A clear box carries live shark hatchlings under water. One of its end walls also holds the lid shut.

1. The wall stands on the box's floor, between two long walls whose inner faces are 154 mm apart. Those three are clear acrylic, joined with solvent cement.
2. The lid, 4 mm thick, rests on the wall's top edge, 126 mm above the floor.
3. A springy hook on the lid hangs down outside, centred 52 mm from the wall's middle. Its barb is 14 mm wide, 5 mm high and 1.5 mm deep; its upper edge is 28 mm below the wall's top.
4. With the lid shut, no opening may pass a head of 7 x 11 mm.
5. Lifted out full, the water pushes on the wall with 12 N.
6. The animals must be visible. 40 a year.

Solvent cement joins acrylic to acrylic, so the wall is acrylic too, laser-cut from 4 mm sheet to 154 x 126 mm. The laser leaves stress in the edges, and solvent cement would craze them, so the cut wall is annealed at 80 °C and cooled slowly before it is cemented. The sheet stands 12 N easily, gives a 4 mm edge to cement and is deeper than the barb, so nothing of the hook reaches the animals.

The barb needs only a slot. It measures 16 x 7 mm, with 1 mm free on each side of the barb. Its upper edge lies 98.6 mm above the floor, 0.6 mm over the barb. The barb thus springs fully into the slot, and the shut lid can lift by no more than that.

Below the barb 1.4 mm stays open, for cutting tolerance and the hook's swing. With the lid shut the barb fills the rest, so no head gets through.

The slot ends 17 mm from the nearest edge, which leaves sound material beside the cemented corner.

The part in CadQuery (millimetres):

```python
"""Catch wall."""

import cadquery as cq

BOX_D = 162
BOX_WALL_H = 126
BOX_T = 4
CATCH_Y = 52
BARB_DROP = 32
BARB_PLAY = 0.6
CATCH_SLOT = (16, 7)
slot = True

panel = cq.Workplane("XY").box(
    BOX_D - 2 * BOX_T, BOX_WALL_H, BOX_T, centered=(True, False, False)
)
if slot:
    slot_top = BOX_WALL_H + BOX_T - BARB_DROP + BARB_PLAY
    panel = panel.cut(
        cq.Workplane("XY")
        .center(CATCH_Y, slot_top - CATCH_SLOT[1] / 2)
        .rect(*CATCH_SLOT)
        .extrude(BOX_T)
    )

result = panel
```
